- Insulates the underside of a chiller's tank: liquid down to -10 °C, room at 22 °C. A few watts may leak in.
- Positions in mm from the middle of the tank floor's underside, as (right, back).
- The floor measures 192 x 124. Insulation 10 thick surrounds the walls and ends level with the floor; its lower edge must be covered too.
- Four supports, 14 across: (±55, ±41).
- Overflow pipe, 16 across: (-32, -36).
- Drain sump, 16 across and 18 deep: (82.5, -21). An 11 mm hose runs forward from it, its axis 11 below the floor.
- The chiller's base lies 28.5 below the floor.
- It is glued to the tank floor from below, after pipes and hose, and carries nothing.
- 2,000 a year.

A flat piece of 10 mm foam is enough here. With 0.037 W/mK and 32 K across it, the floor leaks 0.192 x 0.124 x 0.037 x 32 / 0.010 = 2.8 W. It also leaves 18.5 mm of air above the base.

The outline is 212 x 144 mm, 10 mm past the tank on every side, so it closes the lower edge of the wall insulation as well.

The holes are 15 mm for the supports and 17 mm for the overflow, 0.5 mm clear all round, so the piece pushes on from below without tearing. The sump gets a slot 18 mm wide that is open to the front. A round hole would not do, because the top of the drain hose lies 5.5 mm below the floor, within the foam's thickness.

All cuts go straight through, so one steel-rule die makes the piece in a stroke.

CAD program (FreeCAD, mm):

```python
"""Floor foam. Its lower face is at z = 0, and the tank floor's underside at z = 10."""

import FreeCAD as App
import Part
from FreeCAD import Vector

THIN = 1
DRAIN_X = 82.5
TANK_W = 190
TANK_D = 122
TANK_Y = 121
TANK_STUDS = [(x, y) for x in (-55, 55) for y in (-41, 41)]
SPACER_D = 14
OVERFLOW = (16, 1)
OVERFLOW_AT = (-32, -36)
SUMP_Y = 100
SUMP_D = 16
FOAM = 10
FOAM_W, FOAM_D = TANK_W + 2 * (THIN + FOAM), TANK_D + 2 * THIN

width, depth = FOAM_W, FOAM_D + 2 * FOAM
foam = Part.makeBox(width, depth, FOAM, Vector(-width / 2, -depth / 2, 0))

holes = [Part.makeCylinder(SPACER_D / 2 + 0.5, FOAM, Vector(x, y, 0)) for x, y in TANK_STUDS]
holes.append(Part.makeCylinder(OVERFLOW[0] / 2 + 0.5, FOAM, Vector(*OVERFLOW_AT, 0)))

# Slot with a round inner end, open through the front edge
r = SUMP_D / 2 + 1
y_end = SUMP_Y - TANK_Y
y_open = y_end - TANK_D
p1 = Vector(DRAIN_X - r, y_open, 0)
p2 = Vector(DRAIN_X + r, y_open, 0)
p3 = Vector(DRAIN_X + r, y_end, 0)
p4 = Vector(DRAIN_X - r, y_end, 0)
slot = Part.Wire([
    Part.LineSegment(p1, p2).toShape(),
    Part.LineSegment(p2, p3).toShape(),
    Part.Arc(p3, Vector(DRAIN_X, y_end + r, 0), p4).toShape(),
    Part.LineSegment(p4, p1).toShape(),
])
holes.append(Part.Face(slot).extrude(Vector(0, 0, FOAM)))

for hole in holes:
    foam = foam.cut(hole)

result = foam
Part.show(result)
```
